The underside of a drone's left wing panel must be smooth, weatherproof in summer sun and light, at 100 a year and with cheap tooling. With x outward from the aircraft's centre and y aft, in mm, the panel fills the space from x = 285 to 975, its chord falls from about 360 to 200, and it meets an upper skin at the chord plane and ribs at most 160 apart. Through it pass two boom saddles, 18 wide and 46 long, at (500, -109) and (500, 1), a cable duct of 19 x 33 at (500, -155), a flush servo cover 62 square at (688, -23) and a winglet screw of 2.2 at (963, -42), while an elevon from x = 630 to 961, hinged at y = 36, swings 25 degrees each way. Level flight loads the wing with about 140 Pa.

A large, thin, curved sheet at 100 a year points to forming over a plug; an injection tool this size is not cheap. ASA stands up to sunlight, and 1.02 mm sheet comes out about 0.9 mm thick. The ribs behind it carry the air load.

The skin ends just short of the chord plane, which leaves half the bond line to the upper skin. With no undercut, the formed sheet lifts straight off its plug. It also stops 0.25 mm short of each end of its space.

A router then cuts the openings, each with its own clearance:

- saddles: 19.5 x 49 mm
- duct: 19.6 x 33.6 mm
- servo cover: 62.8 mm square, a 0.4 mm gap all round
- winglet screw: 2.5 mm

The elevon's notch opens through the trailing edge. It begins 4.5 mm ahead of the hinge and leaves 1 mm at the inner end and 2 mm at the outer, where the elevon is free to grow.

The model, in FreeCAD:

```python
"""Lower skin port."""

import math
import FreeCAD as App
import Part
from FreeCAD import Vector

BOOM_X = 500
SEAM_X = 285
WINGLET_X = 975
TAIL_Y = 372
WALL = 0.9
SEAM_GAP = 0.25
PARTING = 0.08  # half the bond line between upper and lower skins
EDGE = 0.8  # half the trailing edge's thickness
LEAN = 0.03  # draft at the leading edge
STATIONS = (0, 0.15, 0.35, 0.55, 0.75, 0.9, 1)
BODY_ROWS = [
    (0, -595, 570, 29.5, 75, 95, 78, 42, 37, 66, 70, 71, 64.5),
    (30, -584, 540, 28, 73, 93.5, 77.5, 40.5, 36, 64.5, 69.5, 69.5, 60),
    (58, -549, 420, 22.5, 64.5, 86, 75, 47, 31.5, 59.5, 66, 66, 58.5),
    (80, -507, 358, 18.5, 54, 73, 63, 39.5, 27, 52.5, 58.5, 56.5, 48.5),
    (102, -469, 310, 14.5, 41, 55, 47, 27.5, 22, 42.5, 47, 42.5, 34),
    (130, -429, 251, 11, 30, 41, 35.5, 19.5, 17, 32.5, 34.5, 29.5, 21.5),
    (170, -376, 185, 9.5, 23.5, 33, 29.5, 13.5, 13, 25.5, 25.5, 20, 15.5),
    (225, -313, 127, 8, 19, 27.5, 24.5, 11, 10, 20.5, 20.5, 15.5, 11.5),
    (290, -256, 90, 7.5, 17, 23.5, 20.5, 9.5, 7.5, 16.5, 17, 13, 9.5),
]
WING_ROOT = (370, -226, 84, 7, 16, 21, 17.5, 7.5, 7, 14.5, 15.5, 12.5, 9)
WING_TIP = (970, -116, 83, 5, 9.5, 11.5, 8.5, 3.5, 3.5, 7, 8, 6.5, 5)
TIP_SCREW = (963, -42)
MAIN = (-110, 2.5, 22, 20)
REAR = (0, 1, 12, 10)
DUCT_Y, DUCT = -155, (16, 30)
SADDLE_W = 18
SADDLE_L = 46
ELEVON_X0 = 630
ELEVON_X1 = 961
HINGE_Y = 36
ELEVON_GAPS, COVE = (1, 2), 4.5
SERVO_BAY, SERVO_BAY_W = (688, -23), 62


def block(x0, x1, y0, y1, z0, z1):
    return Part.makeBox(x1 - x0, y1 - y0, z1 - z0, Vector(x0, y0, z0))


def spline(points):
    curve = Part.BSplineCurve()
    curve.interpolate(Points=points, Parameters=[float(k) for k in range(len(points))])
    return curve.toShape()


def closed(curve, *corners):
    """A wire of one curve and straight lines from its end, over the corners, to its start."""
    way = [curve.valueAt(curve.LastParameter), *corners, curve.valueAt(curve.FirstParameter)]
    return Part.Wire([curve, *[Part.LineSegment(a, b).toShape() for a, b in zip(way, way[1:])]])


def steps(a, b, n):
    return [a + (b - a) * k / n for k in range(n + 1)]


def fair(rows, t):
    """The row at t of the smooth curve that the rows control."""
    i = min(int(t), len(rows) - 4)
    f = t - i
    weights = ((1 - f) ** 3, 3 * f**3 - 6 * f * f + 4, -3 * f**3 + 3 * f * f + 3 * f + 1, f**3)
    return [sum(w * v for w, v in zip(weights, column)) / 6 for column in zip(*rows[i:i + 4])]


def solve(f, low, high):
    """Where the rising function f passes zero."""
    for _ in range(32):
        mid = (low + high) / 2
        low, high = (mid, high) if f(mid) < 0 else (low, mid)
    return mid


ROWS = [(-BODY_ROWS[1][0], *BODY_ROWS[1][1:]), *BODY_ROWS,
        *[[a + (b - a) * f for a, b in zip(WING_ROOT, WING_TIP)] for f in (0, 0.2, 0.6, 1, 1.4, 1.8)]]


def row(x):
    return fair(ROWS, solve(lambda t: fair(ROWS, t)[0] - abs(x), 0, len(ROWS) - 3))


def surface(x, s, side):
    """y and distance from the chord plane at the root s of the chord; side 1 is the top, -1 the underside."""
    _, front, rear, *offsets = row(x)
    heights = (0, *(offsets[:5] if side > 0 else offsets[5:]), EDGE)
    z = sum(h * math.prod((s - b) / (a - b) for b in STATIONS if b != a) for a, h in zip(STATIONS, heights))
    return front + (rear - front) * s * (s + LEAN) / (1 + LEAN), z


def skin(x, s, side, depth):
    """The point that lies depth under the outside."""
    y, z = surface(x, s, side)
    ys, zs = (a - b for a, b in zip(surface(x, s + 1e-4, side), surface(x, s - 1e-4, side)))
    yx, zx = (a - b for a, b in zip(surface(x + 0.5, s, side), surface(x - 0.5, s, side)))
    run = math.hypot(ys, zs)
    inward = depth * math.hypot(1, (yx * zs - zx * ys) / run) / run
    return Vector(x, y + zs * inward, side * (z - ys * inward))


def under(side, depth, x0, x1, s0=-0.012, s1=1):
    """All that lies depth or more inside one side's skin, from x0 to x1 and a little past the chord plane."""
    sections = []
    for x in steps(x0, x1, round((x1 - x0) / 45)):
        points = [skin(x, s, side, depth) for s in steps(s0, s1, round(22 * (s1 - s0)))]
        floor = -side * (10 + depth)
        sections.append(closed(spline(points),
                               Vector(x, points[-1].y + 2 + depth, floor),
                               Vector(x, points[0].y - 2 - depth, floor)))
    return Part.makeLoft(sections, True, False, False, 8)


WING_SPAN = (SEAM_X - 6, WINGLET_X + 6)
WING_ENDS = (SEAM_X + SEAM_GAP, WINGLET_X - SEAM_GAP)


def rounded_block(x, y, width, length, radius):
    """A tall block centred on x and y, with rounded upright edges."""
    b = block(x - width / 2, x + width / 2, y - length / 2, y + length / 2, -130, 130)
    return b.makeFillet(radius, [e for e in b.Edges if e.BoundBox.ZLength > 200])


def slot(x, y, width, length):
    """A tall slot centred on x and y, with its length along y."""
    r = width / 2
    h = length / 2 - r
    a, b = Vector(x + r, y - h, -130), Vector(x + r, y + h, -130)
    c, d = Vector(x - r, y + h, -130), Vector(x - r, y - h, -130)
    outline = Part.Wire([
        Part.LineSegment(a, b).toShape(),
        Part.Arc(b, Vector(x, y + h + r, -130), c).toShape(),
        Part.LineSegment(c, d).toShape(),
        Part.Arc(d, Vector(x, y - h - r, -130), a).toShape(),
    ])
    return Part.Face(outline).extrude(Vector(0, 0, 260))


def wing_openings():
    width = ELEVON_X1 - ELEVON_X0 + sum(ELEVON_GAPS)
    return [
        rounded_block(ELEVON_X0 - ELEVON_GAPS[0] + width / 2, HINGE_Y - COVE + 35, width, 70, 1.2),
        # windows for the saddles, the cable duct and the servo
        rounded_block(BOOM_X, MAIN[0] + 1, SADDLE_W + 1.5, SADDLE_L + 3, 1.5),
        rounded_block(BOOM_X, REAR[0] + 1, SADDLE_W + 1.5, SADDLE_L + 3, 1.5),
        slot(BOOM_X, DUCT_Y, DUCT[0] + 3.6, DUCT[1] + 3.6),
        rounded_block(*SERVO_BAY, SERVO_BAY_W + 0.8, SERVO_BAY_W + 0.8, 4.4),
    ]


def shell(side, span, x0, x1, openings):
    z0, z1 = sorted((side * PARTING, side * 120))
    p = under(side, 0, *span)
    p = p.cut(under(side, WALL, span[0] - 2, span[1] + 2, -0.014, 1.01))
    p = p.common(block(x0, x1, -700, TAIL_Y - SEAM_GAP, z0, z1))
    for opening in openings:
        p = p.cut(opening)
    return p


def make_lower_skin_port():
    p = shell(-1, WING_SPAN, *WING_ENDS, wing_openings())
    p = p.cut(Part.makeCylinder(2.5 / 2, 20, Vector(*TIP_SCREW, 0), Vector(0, 0, -1)))
    return p.removeSplitter()


result = make_lower_skin_port()
Part.show(result)
```
